This part sits on the input shaft of a small gearbox and drives a coupling disc. Heights are in mm from its front face.

- Shaft: 7.98 diameter, ending at 1.5, with a 2 x 2 key from 2.7 to 10.7 that stands up to 4.8 radius.
- A retaining washer, 14 across, presses on the front face with 3.3 kN. Its 1 mm spigot enters the bore.
- A bronze collar takes that force at 12.6.
- Coupling disc: bronze, 27 across, its face at 2. Two opposite tenons, 4.98 wide and 1.5 high, point forward and start at 9 radius. Play: 0.01 to 0.03.
- Cam: bore 13.2, from 5 to 12.4. It must float 0.1 to each side.
- Torque 0.6 N m, 6,000 rpm, in grease.
- Yearly need: 1,500.

The cam's float fixes the sleeve at 13 mm. With the keyway's floor 5 mm from the axis, 1.4 mm of wall is left at its corners. The key force is only 600/4 = 150 N, so C45 serves.

The hub runs the full 12.6 mm between washer and collar and carries the clamping force itself. The cam, which is shorter, stays free.

A flange 25 mm across and 2 mm thick drives the disc. Its two notches are 5 mm wide and open outward. Their inner corners have a 1.6 mm radius, which a sturdy cutter can mill, and they end at 8.4 mm radius, before the tenons begin. The notch roots lie at 6.8 mm, just outside the sleeve, so the cutter leaves the sleeve whole.

Sleeve, thrust face and bore are turned in one chucking. Then the notches are milled, gauged and paired with a disc, and the keyway is broached.

CAD program (FreeCAD, mm):

```python
"""Hub. Keyed and clamped on the input shaft; the notches in its flange drive the coupling disc. Origin: its front face"""

import FreeCAD as App
import Part
from FreeCAD import Vector

EDGE = 0.3  # broken edges and lead-ins
CAM_AT = 30.8
CAM_SEAT = 6.4
CAM_RIM = 1
END_PLAY = 0.2
TENON_WIDTH = 5
DISC_THICK = 3
HUB_BORE, HUB_D, HUB_FLANGE_D, HUB_FLANGE, NOTCH_ROOT, NOTCH_CORNER = 8, 13, 25, 2, 6.8, 1.6
DISC_AT = CAM_AT - DISC_THICK
HUB_AT = DISC_AT - HUB_FLANGE
THRUST_AT = CAM_AT + CAM_SEAT + CAM_RIM + END_PLAY
KEY_SIZE = 2
KEYWAY_DEPTH = 1


def half_section(*corners):
    """Half the section of a round piece, from corners (diameter, z) or (diameter, z, chamfer)."""
    points = [Vector(d / 2, 0, z) for d, z, *_ in corners]
    outline = []
    for i, (d, z, *size) in enumerate(corners):
        point = points[i]
        if size:
            for neighbour in (points[i - 1], points[(i + 1) % len(points)]):
                outline.append(point + (neighbour - point).normalize() * size[0])
        else:
            outline.append(point)
    return Part.Face(Part.makePolygon(outline + [outline[0]]))


back = THRUST_AT - HUB_AT
hub = half_section(
    (HUB_BORE, 0, EDGE), (HUB_FLANGE_D, 0, EDGE), (HUB_FLANGE_D, HUB_FLANGE, EDGE), (HUB_D, HUB_FLANGE),
    (HUB_D, back, EDGE), (HUB_BORE, back, EDGE)).revolve(Vector(0, 0, 0), Vector(0, 0, 1), 360)

notch = Part.makeBox(HUB_FLANGE_D / 2, TENON_WIDTH, back, Vector(NOTCH_ROOT, -TENON_WIDTH / 2, 0))
notch = notch.makeFillet(NOTCH_CORNER, [e for e in notch.Edges if e.BoundBox.ZLength > back / 2])
opposite_notch = notch.rotated(Vector(0, 0, 0), Vector(0, 0, 1), 180)
keyway = Part.makeBox(HUB_BORE / 2 + KEYWAY_DEPTH, KEY_SIZE, back, Vector(0, -KEY_SIZE / 2, 0))

result = hub.cut([notch, opposite_notch, keyway])
Part.show(result)
```
